Design the fixed part of an outdoor cable gland, 2,000,000 a year. It carries a rubber ring and must close it evenly onto a 6 to 12 mm cable, without twisting it, as a cap is screwed down. Heights are from the wall's face. Below it: a PG13.5 thread (20.4 major, 19.06 core, 1.411 pitch, 80°) through a tapped or 20.5 to 20.9 mm plain hole, 3 mm wall plus 5 mm locknut, sealed on the face by a 20 × 1 O-ring. Above it: the ring, 17 outside, 12.2 bore, 9.2 long, its shoulder at 16.5, with a foot below of 14 bore, 16.4 outside, 1.8 long; and the cap, thread 21 × 1.8 trapezoidal, 19.8 bore. The cap's 65° cone narrows from 19.8 at 25.8 to 12.7 at 27.5, then advances 3.4 mm to a stop at 16.5. A 24 mm spanner holds the part against 4 N m. Expect 5 bar of water, -20 to +80 °C, and a V-2 flame rating.

At this volume the part is injection moulded, in PA6 V0, and conditioned in water so that thin sections can bend.

The closing members are 18 fingers moulded on the barrel's end, so they cannot turn with the cap. They reach 25.9 mm, just to the waiting cone. They are 0.65 mm thick at a radiused root to flex, and about 1.15 mm at the head to resist folding. Slots skewed 40° widen from 0.6 to 1.25 mm, so the fingers close like an iris. Their inner faces are straight, so a bladed mould pin can draw.

A lip 14.4 mm outside and 1.9 mm high stretches the ring's foot by 3 %, and outside water presses the foot on. The throat is 12.5 mm; below it the bore opens to 15 mm at the tip.

The O-ring sits in a face groove 20.8 to 23.2 mm across and 0.75 mm deep, so the middle of its cord lies outside the largest hole. That leaves a 0.35 mm rim inside the flats. The spigot is 9 mm long for wall and locknut.

The model, in CadQuery:

```python
"""Body."""

from math import cos, radians, tan
import cadquery as cq

SPANNER, CORNERS = 24, 26.5  # the hexagon: across the flats, and over the blunted corners
PLAY = 0.1  # off the flats and the threads' crests, so that spanner and nuts go on at any moulding size
DRAFT = 0.5
SLOPE = tan(radians(DRAFT))
COLLAR_T, COLLAR_EDGE, COLLAR_R = 5, 0.2, 0.4
GLAND_D, GLAND_W, GLAND_DEPTH = 20.8, 1.2, 0.75  # a face groove round the wall's hole: the O-ring is squeezed 23% and fills 84% of it
ENTRY_D, ENTRY_ROOT, ENTRY_PITCH, ENTRY_ANGLE = 20.4, 19.06, 1.411, 80  # PG13.5 to DIN 40430
ENTRY_L, ENTRY_CREST, ENTRY_TURNS = 9, 0.15, 7
ENTRY_START = (-9.3, 35)  # where the crest begins: z and angle
THREAD_D, THREAD_ROOT, THREAD_PITCH, THREAD_ANGLE = 21, 19.5, 1.8, 30  # self-locking trapezoidal thread for the cap nut
THREAD_CREST, THREAD_TURNS, THREAD_START, RUN_IN = 0.66, 4, (6.6, 115), 20
BARREL_END = 16.5  # the thread's end, which stops the nut
BORE_D, BORE_EDGE, TIP_D = 15, 0.4, 18.6
THROAT_D, THROAT_CONE, FLOOR_T = 12.5, 2, 1.2
LIP_D, LIP_EDGE, LIP_H = 14.4, 0.3, 1.9  # the ring's foot is stretched over this lip, and water presses it on
FINGERS, FINGER_TURN, SLOT_SKEW = 18, 4, 40
BASKET_BORE, FINGER_TIP, NOSE_R = 17.1, 25.9, 0.8
ROOT_T, ROOT_R, TAPER_L = 0.65, 0.25, 6  # a finger is slim where it flexes, and grows to 1.15 where the cone would fold it
SLOT_Z, SLOT_W, SLOT_MOUTH = BARREL_END + 0.05, 0.6, 1.25
CAP_Z = 12
TIP_Z = -ENTRY_L
FLOOR_Z = BARREL_END - LIP_H
FINGER_R = (BASKET_BORE + ROOT_T) / 2


def hexagon(height):
    blunt = cq.Workplane("XY").circle(CORNERS / 2).extrude(height)
    return cq.Workplane("XY").polygon(6, (SPANNER - PLAY) / cos(radians(30))).extrude(height).intersect(blunt)


def thread(d, root, pitch, angle, crest, turns, start):
    """A right-hand thread ridge that rises from its core in a ramp."""
    foot = root / 2 - 0.05
    half = crest / 2 + (d / 2 - foot) * tan(radians(angle / 2))
    turn = (
        cq.Workplane("XZ")
        .polyline([(foot, -half), (d / 2, -crest / 2), (d / 2, crest / 2), (foot, half)])
        .close()
        .sweep(cq.Wire.makeHelix(pitch, pitch, d / 2), isFrenet=True)
    )
    ridge = turn
    for k in range(1, turns):
        ridge = ridge.union(turn.translate((0, 0, k * pitch)))
    ramp = (
        cq.Workplane("XY")
        .box(2, 6, pitch, centered=(False, True, True))
        .rotate((0, 0, 0), (0, 0, 1), -RUN_IN)
        .translate((foot + 0.02, 0, 0))
    )
    return ridge.cut(ramp).rotate((0, 0, 0), (0, 0, 1), start[1]).translate((0, 0, start[0]))


def basket_wall():
    inner, outer = BASKET_BORE / 2, THREAD_ROOT / 2
    wall = (
        cq.Sketch()
        .polygon([
            (inner, BARREL_END - 1), (outer - 0.05, BARREL_END - 1), (outer - 0.05, BARREL_END),
            (inner + ROOT_T, BARREL_END), (outer, BARREL_END + TAPER_L), (outer, FINGER_TIP),
            (inner + (FINGER_TIP - BARREL_END) * SLOPE, FINGER_TIP), (inner, BARREL_END), (inner, BARREL_END - 1),
        ])
        .vertices(cq.selectors.NearestToPointSelector((inner + ROOT_T, BARREL_END, 0)))
        .fillet(ROOT_R)
        .reset()
        .vertices(cq.selectors.NearestToPointSelector((outer, FINGER_TIP, 0)))
        .fillet(NOSE_R)
        .reset()
    )
    return cq.Workplane("XZ").placeSketch(wall).revolve(360, (0, 0, 0), (0, 1, 0))


def basket():
    """Skewed, round-bottomed slots part the wall into fingers, which close like an iris."""
    gap = (
        cq.Sketch()
        .polygon([
            (-SLOT_W / 2, SLOT_Z), (SLOT_W / 2, SLOT_Z), (SLOT_MOUTH / 2, FINGER_TIP),
            (-SLOT_MOUTH / 2, FINGER_TIP), (-SLOT_W / 2, SLOT_Z),
        ])
        .vertices("<Y")
        .fillet(ROOT_R)
        .reset()
    )
    slot = cq.Workplane("YZ").placeSketch(gap).extrude(2, both=True).rotate((0, 0, 0), (0, 0, 1), -SLOT_SKEW)
    slots = (
        cq.Workplane("XY")
        .polarArray(FINGER_R, FINGER_TURN, 360, FINGERS)
        .eachpoint(lambda loc: slot.val().moved(loc))
    )
    return basket_wall().cut(slots)


bore_r, throat_r, lip_r, basket_r = BORE_D / 2, THROAT_D / 2, LIP_D / 2, BASKET_BORE / 2
entry_r, barrel_r, throat_z, lean = (ENTRY_ROOT - PLAY) / 2, THREAD_ROOT / 2, FLOOR_Z - FLOOR_T, LIP_H * SLOPE

collar = hexagon(COLLAR_T).faces(">Z").edges().fillet(COLLAR_EDGE)

# spigot and barrel
core_profile = (
    cq.Sketch()
    .polygon([
        (0, TIP_Z), (entry_r, TIP_Z), (entry_r, 0), (barrel_r + 1, 0), (barrel_r + 1, COLLAR_T),
        (barrel_r, COLLAR_T), (barrel_r, CAP_Z), (THREAD_D / 2, CAP_Z), (THREAD_D / 2, BARREL_END),
        (0, BARREL_END), (0, TIP_Z),
    ])
    .vertices(cq.selectors.NearestToPointSelector((barrel_r, COLLAR_T, 0)))
    .fillet(COLLAR_R)
    .reset()
)
core = cq.Workplane("XZ").placeSketch(core_profile).revolve(360, (0, 0, 0), (0, 1, 0))

# the tip's chamfer and the O-ring's groove
tip_chamfer = (
    cq.Workplane("XZ", origin=(TIP_D / 2, 0, TIP_Z))
    .polyline([(0, 0), (-1, 0), (-1, -4), (2, -4), (2, 2)])
    .close()
    .revolve(360, (-TIP_D / 2, 0, 0), (-TIP_D / 2, 1, 0))
)
gland = (
    cq.Workplane("XZ")
    .moveTo((GLAND_D + GLAND_W) / 2, GLAND_DEPTH / 2)
    .rect(GLAND_W, GLAND_DEPTH)
    .revolve(360, (0, 0, 0), (0, 1, 0))
)

# the bore, and the groove round the lip
bore = (
    cq.Workplane("XZ")
    .polyline([
        (0, TIP_Z), (bore_r + BORE_EDGE, TIP_Z), (bore_r, TIP_Z + BORE_EDGE),
        (bore_r - (throat_z - TIP_Z) * SLOPE, throat_z - THROAT_CONE),
        (throat_r + (BARREL_END - throat_z) * SLOPE, throat_z), (throat_r, BARREL_END), (0, BARREL_END),
    ])
    .close()
    .revolve(360, (0, 0, 0), (0, 1, 0))
)
lip_groove = (
    cq.Workplane("XZ")
    .polyline([
        (lip_r + lean, FLOOR_Z), (basket_r - lean, FLOOR_Z), (basket_r, BARREL_END),
        (lip_r - LIP_EDGE, BARREL_END), (lip_r, BARREL_END - 2 * LIP_EDGE),
    ])
    .close()
    .revolve(360, (0, 0, 0), (0, 1, 0))
)

body = (
    collar.union(core)
    .union(thread(ENTRY_D - PLAY, ENTRY_ROOT - PLAY, ENTRY_PITCH, ENTRY_ANGLE, ENTRY_CREST, ENTRY_TURNS, ENTRY_START))
    .union(thread(THREAD_D - PLAY, THREAD_ROOT, THREAD_PITCH, THREAD_ANGLE, THREAD_CREST, THREAD_TURNS, THREAD_START))
    .cut(tip_chamfer)
    .cut(gland)
    .cut(bore)
    .cut(lip_groove)
    .union(basket())
)

result = body
```
